A rover has three pivots where a plastic part is held beside a ball bearing by an M5 screw tightened to 3 N m, and each needs a piece that keeps this force off the plastic: 90 a year. Counting from the plastic's face, there is a 7.97 mm bore 18 mm deep, with a steel washer (5.3 x 10 mm) on its far end; on the near side the bearing's inner ring, 8.5 mm across, must stand 2 mm off the face, and its outer ring must stay untouched. The pivots swing slowly in dry, dusty surroundings, under side loads up to 150 N.

At 3 N m an M5 screw pulls with about 3 / (0.2 × 0.005) = 3,000 N, which plastic would creep under. A metal tube from washer to bearing ring takes it instead. With 8 mm outside and a 5.1 mm bore its section is 30 mm², so the stress is 100 MPa, and about 160 at the chamfered end. That is well within 6061-T6.

The 8 mm body is a press fit in the bore and reaches its full 18 mm depth, where it meets the washer. A flange, 12.7 mm across and 1.4 thick, stops it at the plastic's face and spreads tilting loads there.

The flange is wide enough to rub on the bearing's outer ring. An 8 mm nose therefore stands 0.6 mm beyond it and touches the inner ring alone. Flange and nose together make the 2 mm stand-off.

All of it is round, so it is turned from bar in one set-up and parted off. A 0.4 mm chamfer leads it into the bore.

The part in CadQuery (millimetres):

```python
"""Pivot sleeve."""

import cadquery as cq

PIVOT_D, PIVOT_L, PIVOT_BORE, PIVOT_FLANGE, PIVOT_NOSE = 8, 18, 5.1, (12.7, 1.4), 0.6  # the body's diameter and length, the bore, the flange's diameter and thickness, the nose's length
PIVOT_STAND = PIVOT_FLANGE[1] + PIVOT_NOSE

# From the face of the print that it is pressed into. The pivot's screw clamps it, by its nose, to the bearings' inner rings: no plastic lies in the clamp
r, bore, (flange_d, flange_t) = PIVOT_D / 2, PIVOT_BORE / 2, PIVOT_FLANGE
sleeve = (
    cq.Workplane("XZ")
    .polyline([(bore, -PIVOT_STAND), (r, -PIVOT_STAND), (r, -flange_t), (flange_d / 2, -flange_t), (flange_d / 2, 0), (r, 0), (r, PIVOT_L - 0.4), (r - 0.4, PIVOT_L), (bore, PIVOT_L)])
    .close()
    .revolve(360, (0, 0, 0), (0, 1, 0))
)

result = sleeve
```
